Design the carrier for the safety equipment round the drive end of a driverless truck. Datum: steering axis, x forward, y from the middle, mm.

It bolts up under the floor plate with M10 at (-70, ±420), (80, ±420), (235, ±250) and (235, ±150). The body above it ends at x 270 and y ±450, with 170 corner radii.

A soft contact edge is bonded round the rim from x -100 forward; it grips 10 inward and stands 20 out. Over it the truck may be 1,250 wide.

Two laser scanners, footprint 80 x 100 with 24 corner radii, stand on top at (294, ±470), turned 45° outward. Each has four M6 threads on a 50 square, and a cable that drops 52 behind its centre. Cables rise through the floor at (200, ±381), in sleeves 28 over their lips.

Keep clear of the drive unit, which sweeps a 170 radius, and of 70 mm pads at (50, ±320). Equipment weighs about 3 kg. Indoors, 150 a year.

The scanners settle the outline. They have to stand outside the body's corners, so the plate reaches x 402 and y ±545 with 150 mm corners. That keeps each scanner about 15 mm inside the rim, clear of the 10 mm that the contact edge grips. Over the edge the truck is then 1,130 mm wide.

The load is only a few kilograms and the push on the edge, so 8 mm S235 is enough. It is one flat laser-cut piece, drilled in a jig and powder-coated.

Inside, the plate is cut away to a U. Its front bar ends at x 212, 42 mm clear of the turning drive unit, and its arms start at y ±395, 40 mm outside the pads.

Each scanner has four 6.6 mm holes for screws from below and a 14 mm hole for its cable. The 32 mm holes at the floor's cable ways pass the sleeves' lips.

The model, in CadQuery:

```python
"""Bumper plate. The steering axis stands at x = -1190 and the drive end points to -X, so the brief's x is -1190 - x here.
The plate's underside lies on z = 0; the scanner holes go right through."""

import math
import cadquery as cq

BOTH = (-1, 1)
CLEAR = {3: 3.4, 4: 4.5, 5: 5.5, 6: 6.6, 8: 9, 10: 11, 12: 13.5, 16: 17.5, 20: 22}


def pairs(*spots):
    """Each spot and its mirror image across the truck's middle."""
    return [(x, side * y) for x, y in spots for side in BOTH]


def corners_of(width, height):
    return [(a * width / 2, b * height / 2) for a in BOTH for b in BOTH]


WAY_D = 24
DUCTS = pairs((-1390, 381))
BUMPER_X, BUMPER_Y, BUMPER_R, BUMPER_END, BUMPER_T = -1592, 545, 150, -1090, 8
BUMPER_SCREWS = pairs((-1120, 420), (-1270, 420), (-1425, 250), (-1425, 150))
SCANNERS = pairs((-1484, 470))
SCANNER_PITCH = 50
SCANNER_PLUG = 52
SCANNER_SEATS = [cq.Location((x, y, 0), (0, 0, 1), math.copysign(45, -y)) for x, y in SCANNERS]  # the blind quarter lies on the truck, so each sees the front and one flank


def on_seats(*spots):
    """The spots (x, y) of a scanner seat, placed on every seat."""
    return [(seat * cq.Location((x, y, 0))).toTuple()[0] for seat in SCANNER_SEATS for x, y in spots]


opening = (
    cq.Workplane("XY")
    .polyline([(-1402, 290), (-1300, 395), (0, 395), (0, -395), (-1300, -395), (-1402, -290)])
    .close()
    .extrude(BUMPER_T)
    .edges("|Z and (not >X)")
    .fillet(30)
)

plate = (
    cq.Workplane("XY", origin=(BUMPER_X, 0, 0))
    .box(BUMPER_END - BUMPER_X, 2 * BUMPER_Y, BUMPER_T, centered=(False, True, False))
    .edges("|Z and <X")
    .fillet(BUMPER_R)
    .cut(opening)
    .faces(">Z")
    .workplane(origin=(0, 0, 0))
    .pushPoints(BUMPER_SCREWS)
    .hole(CLEAR[10])
    .pushPoints(DUCTS)
    .hole(WAY_D + 8)
    .pushPoints(on_seats((SCANNER_PLUG, 0)))
    .hole(14)
    .pushPoints(on_seats(*corners_of(SCANNER_PITCH, SCANNER_PITCH)))
    .hole(CLEAR[6])
)

result = plate
```
